A hand lever has to shut and release the clamp that holds a children's scooter's handlebar at its height. It turns on a barrel nut, 10 mm across and 12 mm long, whose axis is the datum; an M5 screw runs from the nut through a loose plastic pad, 13 x 11 mm with a hollow face, and through the clamp's lugs, and the clamp's ring, 33 mm across and 13 mm tall, has its centre 19.3 mm from the datum along the screw and 21 mm across it. Opening must slacken the screw by at least 1.4 mm, closing must hold by itself under vibration, and nothing may stick out to catch clothing; hands pull with up to 50 N, in rain and grit, and we fit 60,000 a year.

Cam and handle in one piece suit die casting, in A380 aluminium. The lever is 13 mm tall, as the ring is, with 2 degrees of draft each way from its middle plane.

The cam has a radius of 8 mm and stands 0.8 mm off the nut's axis. Half a turn slackens the screw by 2 x 0.8 x cos 10° = 1.6 mm. Shut, it stands 10 degrees past its centre, so the screw's pull keeps it closed. A slot 5.3 mm wide lets the cam swing round the screw, and the slot's floor stops it after the half turn.

The handle is about 5 mm thick and shuts against the ring, which is its stop. A handle that follows the ring for only 40 degrees and then turns off can catch the child's clothes, as its tip stands 14 mm out from the ring. This one follows the ring for 80 degrees and ends there, 5 mm proud, where a thumb against its end pushes it open. The tip is 47 mm from the nut, so 50 N there bends the 5 mm section with about 43 MPa. The bore is 10.1 mm.

The model, in CadQuery:

```python
"""Height lever."""

import math
import cadquery as cq

CLAMP_D = 33
CLAMP_H = 13
LUG_X = 7.5
LUG_Y = 21
CLAMP_SCREW = 5
CAM_R = 8
CAM_THROW = 0.8
CAM_PAST = 10
BARREL_D = 10
LEVER_T = 5
PAD_T = 3
CAM_X = CAM_R + CAM_THROW * math.cos(math.radians(CAM_PAST))  # from the pad to the barrel nut
DIE_DRAFT = 2


def polar(r, angle, centre=(0, 0)):
    return centre[0] + r * math.cos(math.radians(angle)), centre[1] + r * math.sin(math.radians(angle))


def cam_slot(screw):
    floor, depth = screw / 2 + 0.05, 50
    near = (screw + 0.3) / 2
    far = near + depth * math.tan(math.radians(3))
    return (
        cq.Workplane("YZ")
        .polyline([(floor, -near), (floor, near), (floor - depth, far), (floor - depth, -far)])
        .close()
        .extrude(CAM_R + 1.5, both=True)
    )


def half_section(r):
    """Half the section of a round boss, widest at the parting line, drafted both ways."""
    h = CLAMP_H / 2
    end = r - h * math.tan(math.radians(DIE_DRAFT))
    return [(0, -h), (end, -h), (r, 0), (end, h), (0, h)]


def arm_section(x):
    """The whole section of the arm, centred on x."""
    right = half_section(LEVER_T / 2)[1:-1]
    return [(x + u, v) for u, v in right] + [(x - u, v) for u, v in reversed(right)]


def turned(section, centre, out, along, angle):
    """Revolve a section about the upright through centre, setting off along the given direction."""
    return (
        cq.Workplane(cq.Plane(origin=centre, xDir=out, normal=along))
        .polyline(section)
        .close()
        .revolve(angle, (0, 0, 0), (0, -1, 0))
    )


def arm_part(arc):
    centre = arc.arcCenter()
    return turned(
        arm_section(arc.radius()),
        centre,
        arc.startPoint() - centre,
        arc.tangentAt(0),
        math.degrees(arc.Length() / arc.radius()),
    )


def cam_lever(arm, screw):
    """Shut, the cam stands a little past its centre; the floor of its slot stops it after half a turn."""
    cam_x, cam_y = polar(CAM_THROW, -CAM_PAST)
    cam_r = CAM_R + (screw / 2 + 0.75) * math.tan(math.radians(DIE_DRAFT))
    cam = (
        cq.Workplane("XZ", origin=(cam_x, cam_y, 0))
        .polyline(half_section(cam_r))
        .close()
        .revolve(360, (0, 0, 0), (0, 1, 0))
    )

    # the rounded tip of the arm
    along = arm[-1].tangentAt(1)
    tip = turned(half_section(LEVER_T / 2), arm[-1].endPoint(), along.cross(cq.Vector(0, 0, 1)), along, 180)

    lever = arm_part(arm[0])
    for arc in arm[1:]:
        lever = lever.union(arm_part(arc))
    lever = lever.union(tip).union(cam)

    barrel = cq.Workplane("XY").circle(BARREL_D / 2 + 0.05).extrude(CLAMP_H, both=True)
    return lever.cut(barrel).cut(cam_slot(screw))


column = (LUG_X + PAD_T + CAM_X, LUG_Y)
wrap_r = (CLAMP_D + LEVER_T) / 2 + 0.02
# the handle ends on the ring, so that its tip can't catch clothing
wrap = cq.Edge.makeThreePointArc(*[cq.Vector(*polar(wrap_r, a, column)) for a in (170, 130, 90)])
arm = [
    cq.Edge.makeTangentArc(wrap.startPoint(), wrap.tangentAt(0) * -1, cq.Vector(-3.7, 3.5)),
    wrap,
]

result = cam_lever(arm, CLAMP_SCREW)
```
